If a slide's carriage is overloaded, it must come down on something softer than its own metal. One of these sits under each of its two legs.

From the leg's underside (z = 0) and the carriage's centreline:
- Leg: 83 mm long, flat from 11.2 to 24.4 mm out
- Three holes in it, 3.0 mm across and 5 mm deep, 21 mm out, at mid-length and 36 mm either side
- Coated aluminium base 3.6 mm below, with a guide whose foot fillet ends 12 mm out
- No contact in normal running; contact after about half a millimetre of sink
- Must slide dry, and must not drop off when the base is beneath it
- 4,000 a year, the same part left and right

Acetal slides dry on the coated base without scoring it, and 4,000 a year suits a small mould that forms the pegs as well.

The skid is 3.1 mm thick, so it clears the base by 0.5 mm. It spans 13.3 to 24 mm out: off the guide's fillet and inside the leg's edge. Three grooves, 1.4 mm wide and 0.4 deep, leave four runners. The lower edges are chamfered 0.4 mm so that they don't dig in.

Three pegs of 3.1 mm press into the 3.0 mm holes, so no screw head can reach the base. They are 4.5 mm long. If one loosens, the skid can only sink 0.5 mm before the base stops it, with 4 mm of peg still in its hole.

The pegs lie symmetrically about mid-length, so turning the part half round makes it fit the other leg. The sides have 1.2 degrees of draft.

The model, in CadQuery:

```python
"""Skid. Under the carriage's +x leg, with z = 0 on its top. It runs clear of the base, and meets it only under an overload."""

import cadquery as cq

BASE_H = 17.5
AXIS_Z = 31
EDGE = 0.4  # lead-in chamfers
CAR_L = 83
CAR_TOP = 23.6
CAR_H = 33.5
CAR_BOTTOM = CAR_TOP - CAR_H
SKID_IN, SKID_OUT, SKID_PLAY = 13.3, 24, 0.5
SKID_T = AXIS_Z + CAR_BOTTOM - BASE_H - SKID_PLAY
SKID_GROOVES, SKID_GROOVE_W, SKID_GROOVE_DEPTH = 3, 1.4, 0.4  # between its runners
PEG_X = 21
PEG_YS = (-36, 0, 36)
PEG_D = 3.1
PEG_L = 4.5
DRAFT = 0.6  # on the moulded pieces

middle, width = (SKID_IN + SKID_OUT) / 2, SKID_OUT - SKID_IN
outline = cq.Sketch().rect(width, CAR_L).vertices().fillet(0.8)
skid = (
    cq.Workplane("XY", origin=(middle, 0, 0))
    .placeSketch(outline)
    .extrude(-SKID_T, taper=2 * DRAFT)
    .faces("<Z")
    .chamfer(EDGE)
)

groove_profiles = (
    cq.Sketch()
    .rarray(width / (SKID_GROOVES + 1), 1, SKID_GROOVES, 1)
    .trapezoid(SKID_GROOVE_W, SKID_GROOVE_DEPTH, 45)
)
grooves = (
    cq.Workplane("XZ", origin=(middle, 0, -SKID_T + SKID_GROOVE_DEPTH / 2))
    .placeSketch(groove_profiles)
    .extrude(CAR_L / 2, both=True)
)

pegs = (
    cq.Workplane("XY")
    .pushPoints([(PEG_X, y) for y in PEG_YS])
    .circle(PEG_D / 2)
    .extrude(PEG_L)
)

result = skid.cut(grooves).union(pegs).faces(">Z").edges().chamfer(EDGE)
```
